A saw's cast bow swings through 42° on one shaft, which is fixed in the bow and turns in two taper roller bearings in the arm beside it.

Measure from the bow's hinge face. Into the bow runs a 32 mm bore, 37 mm deep. On the other side the bearings' 30 mm inner rings lie from 4 to 21 mm and from 58 to 75 mm. Dust covers of 30.1 mm bore fill 0 to 4 and 75 to 79 mm. A slotted M30 x 1.5 locknut, 9 mm thick and with its own locking insert, follows and sets the bearings' preload. The bow is hung by passing the shaft through the mounted bearings.

Worst case: somebody lifts the whole machine by its bow. That is 154 kg x 9.81 = 1,511 N, acting in the bow 137 mm behind the hinge face. The bearings are greased, with coolant about. Make 2,000 a year.

This is a plain stepped shaft, 126 mm long, with one shallow flat on its thick end, turned from C45 and blackened.

The thick end is 32.05 mm over 37 mm, a press fit with 0.05 mm of interference in the bow's bore. The shaft therefore turns with the bow, and the movement stays in the bearings. The thick end fills a blind bore, though, and a fully round one would leave the air no way out: 1 mm before the bottom the air would be squeezed to about 37 bar and push back with 3 kN, and at 0.1 mm with nearly ten times that, so the step might stay proud of the hinge face. A flat, 0.6 mm deep, therefore runs along its whole 37 mm and lets the air out. It stays 0.4 mm above the surface of the bearing seats, so the 30 mm section is whole, and the near dust cover closes its mouth.

Both bearing seats are one diameter of 29.99 mm. The inner rings slide on it, which lets the bow be hung with the bearings in place and lets the nut push the farther one inward to set the preload. A tight seat would hinder both.

The worst bending is at the near bearing, whose middle is 12.5 mm from the hinge face: 1,511 N x 149.5 mm = 226 N m. On 30 mm that makes 226,000 / 2,650 = 85 N/mm², which C45 carries without heat treatment.

The M30 x 1.5 end starts with a 3 mm relief under the outer dust cover, so the nut runs on full thread. The shaft ends 1 mm beyond the nut.

The part in CadQuery (millimetres):

```python
"""Hinge shaft, along z from the bow toward the nut. The bow's hinge face lies at z = 53."""

import cadquery as cq

TOWER_Y = (-130, -55)
HINGE_D = 30

HINGE_SEAT_D, HINGE_SEAT_Y, FINE_PITCH, HINGE_THREAD_Z = 32, (TOWER_Y[1] + 2, -16), 1.5, (-2 - TOWER_Y[0], 12 - TOWER_Y[0])

lead, flat_depth = 0.5, 0.6
start, seat_end = -HINGE_SEAT_Y[1], -HINGE_SEAT_Y[0]
shoulder, tip = HINGE_THREAD_Z
seat_r, bearing_r, thread_r = (HINGE_SEAT_D + 0.05) / 2, (HINGE_D - 0.01) / 2, HINGE_D / 2
r, relief = thread_r - 0.7 * FINE_PITCH, shoulder + 2 * FINE_PITCH

# (radius, z) points
HINGE_SHAFT = [
    (0, start),
    (seat_r - lead, start),
    (seat_r, start + lead),
    (seat_r, seat_end - lead),
    (seat_r - lead, seat_end),
    (bearing_r, seat_end),
    (bearing_r, shoulder - lead),
    (bearing_r - lead, shoulder),
    (r, shoulder),
    (r, relief),
    (thread_r, relief),
    (thread_r, tip - 0.7 * FINE_PITCH),
    (r, tip),
    (0, tip),
]

# from the start: pressed into the bow, two bearing seats, M30 x 1.5
shaft = cq.Workplane("XZ").polyline(HINGE_SHAFT).close().revolve(360, (0, 0, 0), (0, 1, 0))

# flat along the thick end: lets the air out of the bow's blind bore
flat = cq.Workplane("XY", origin=(seat_r - flat_depth, 0, start - 1)).box(2, HINGE_SEAT_D, seat_end - start + 2, centered=(False, True, False))
shaft = shaft.cut(flat)

result = shaft
```
